- Joins the two arms of a rover's rear wheel fork to its pivot pin. 10 a year.
- Datum: roll axis, on the block's front face; mm behind, above and beside it.
- Pin flange: 31.95 across, 6 thick, let in from the front, with four M3 threads on a 12.5 radius at 45°.
- Two 3.5 mm leads pass along the axis and leave through a grommet for a 14 mm hole.
- Two 6 × 30 stop pins at 27 left and right stand 18 out of the front and take 20 N m together.
- Arms: inner faces 74 apart. M3 screws 8 and 20 behind, 12 and 26 above; 3 mm dowels 14 behind, 12 and 26 above. Each arm brings up to 10 N m in its own plane and 14 N m sideways.
- A cover lies 30 above: M3 at 13 behind, 17 to each side.
- A 4 mm locking pin enters from behind, 24 above.
- The fixed housing is 3 ahead.

Its neighbours meet here from five sides, so it is one solid block of 6061-T6, 74 × 48 × 26 mm. The outline, the flange's seat and the stop pins' holes are milled in one set-up, because they share the roll axis.

The front pocket is 32 mm wide and 6 deep and centres the pin. M3 × 20 screws come from behind in counterbores and leave 5.5 mm of thread in the flange. The stop pins sit 12 mm deep, two diameters, in tight reamed holes.

For each arm two dowels, 14 mm apart, take the in-plane moment: 10 N m / 14 mm is about 700 N each. The screws then only clamp. Sideways, 14 N m pulls about 370 N on each lower screw, whose hole is threaded 7 mm deep.

The cable bore is 14 mm from the rear and narrows to 11.2 before the pin. The locking hole goes right through.

The model, in build123d:

```python
"""Fork block. The origin is on the roll axis, 13 mm ahead of the block's front face; x points right, y up and z rearward."""

from math import cos, radians, sin
from build123d import *

NEAR, FAR = -1, 1  # the sign of y on the rover's left and right
SIDES = (NEAR, FAR)
WHEEL_D = 200
WHEELBASE = 269
AXLE_Z = WHEEL_D / 2
BLOCK_HALF = 37
BLOCK_BOTTOM = 182
FORK_START = 177
FORK_END = 203
FORK_TOP = 230
BALL_X = 164
BALL_Z = 200
PIN_FLANGE_D = 32
PIN_FLANGE_T = 6
PIN_SCREW_R = 12.5
STOP_R = 27
STOP_PIN_D = 6
STOP_PIN_AT = -5
STOP_PIN_L = 30
BLOCK_EDGE = 1
LOCK_D = 4
LOCK_R = 24
COVER_SCREW_Y = 17
FORK_COVER_SCREWS = (190,)
CABLE_HOLE_D = 14
PIN_LIP_D = 11.2
PIN_LIP = 1.5
ARM_IN = BLOCK_HALF
ARM_SCREWS = [(x, z) for x in (-84, -72) for z in (112, 126)]
ARM_DOWELS, DOWEL_D, DOWEL_L, DOWEL_OUT = [((x + ARM_SCREWS[-1][0]) / 2, z) for x, z in ARM_SCREWS[:2]], 3, 10, 4
REAMED_TIGHT = 0.03
CLEAR = {2: 2.2, 2.5: 2.9, 3: 3.4, 4: 4.5, 6: 6.6}
TAP_DRILL = {3: 2.5, 4: 3.3, 6: 5}
DOWN = (Align.CENTER, Align.CENTER, Align.MAX)


def sunk(places, depth):
    return [place * Pos(0, 0, -depth) for place in places]


def on_side(side, x, y, z):
    """A place y from the middle on that side, with z pointing outward and y up."""
    return Plane(origin=(x, side * y, z), x_dir=(-side, 0, 0), z_dir=(0, side, 0)).location


def ring_of(radius, angles, z=0):
    return [Pos(radius * cos(radians(a)), radius * sin(radians(a)), z) for a in angles]


def flipped(places):
    return [place * Rot(180, 0, 0) for place in places]


def holes(places, d, depth, lead_in=0):
    with Locations(*places):
        Cylinder(d / 2, depth, align=DOWN, mode=Mode.SUBTRACT)
        if lead_in:
            Cone(d / 2, d / 2 + lead_in, lead_in, align=DOWN, mode=Mode.SUBTRACT)


def tapped_holes(places, thread, depth, drilled):
    holes(places, thread, depth)
    holes(places, TAP_DRILL[thread], drilled)


PIVOT_AXIS = Plane(origin=(BALL_X, 0, BALL_Z), x_dir=(0, 1, 0), z_dir=(1, 0, 0)).location  # z points rearward
PIN_FLANGE_AT = FORK_START - BALL_X
PIN_HOLES = ring_of(PIN_SCREW_R, (45, 135, 225, 315))
STOP_PINS = ring_of(STOP_R, (180, 0))
FORK_COVER_SEATS = [Pos(x, side * COVER_SCREW_Y, FORK_TOP) for x in FORK_COVER_SCREWS for side in SIDES]
ARM_SEATS = [on_side(side, WHEELBASE + x, ARM_IN, AXLE_Z + z) for side in SIDES for x, z in ARM_SCREWS]
DOWEL_SEATS = [on_side(side, WHEELBASE + x, ARM_IN, AXLE_Z + z) for side in SIDES for x, z in ARM_DOWELS]


def from_ball(places):
    """Rover places as this block sees them: about the centre of the pivot's spherical plain bearing (BALL_X, BALL_Z), with z rearward and y up."""
    return [PIVOT_AXIS.inverse() * place for place in places]


BLOCK_FLOOR = BLOCK_BOTTOM - BALL_Z
LOCK = Pos(0, LOCK_R)
SMALL_THREAD = 7
SMALL_DRILLED = 9.5
PIN_END = PIN_FLANGE_AT + PIN_FLANGE_T
FORK_REAR, PIN_SCREW_SEAT, PIN_SCREW_ROOM = FORK_END - BALL_X, PIN_FLANGE_AT + 20.5, 6.2
STOP_PIN_DEPTH, DOWEL_DEPTH = STOP_PIN_AT + STOP_PIN_L - PIN_FLANGE_AT + 1, DOWEL_L - DOWEL_OUT + 1


def fork_outline():
    with BuildSketch() as fork:
        with Locations((0, BLOCK_FLOOR)):
            Rectangle(2 * BLOCK_HALF, FORK_TOP - BLOCK_BOTTOM, align=(Align.CENTER, Align.MIN))
        chamfer(fork.vertices().group_by(Axis.Y)[0], BLOCK_EDGE)
    return fork.sketch


front, rear = PIN_FLANGE_AT, FORK_REAR
with BuildPart() as fork:
    extrude(Pos(0, 0, front) * fork_outline(), rear - front, dir=(0, 0, 1))
    # Seat for the pin's flange, cable bore and holes
    holes(flipped([Pos(0, 0, front)]), PIN_FLANGE_D, PIN_FLANGE_T, 0.5)
    holes([Pos(0, 0, rear)], CABLE_HOLE_D, rear - PIN_END - PIN_LIP, 1)
    holes([Pos(0, 0, rear)], PIN_LIP_D, rear - front)
    holes(sunk(PIN_HOLES, -rear), CLEAR[3], rear - front)
    holes(sunk(PIN_HOLES, -rear), PIN_SCREW_ROOM, rear - PIN_SCREW_SEAT)
    holes(sunk([LOCK], -rear), LOCK_D, rear - front)
    holes(flipped(sunk(STOP_PINS, -front)), STOP_PIN_D - REAMED_TIGHT, STOP_PIN_DEPTH, 0.3)
    holes(from_ball(DOWEL_SEATS), DOWEL_D - REAMED_TIGHT, DOWEL_DEPTH, 0.3)
    tapped_holes(from_ball(ARM_SEATS + FORK_COVER_SEATS), 3, SMALL_THREAD, SMALL_DRILLED)

result = fork.part
```
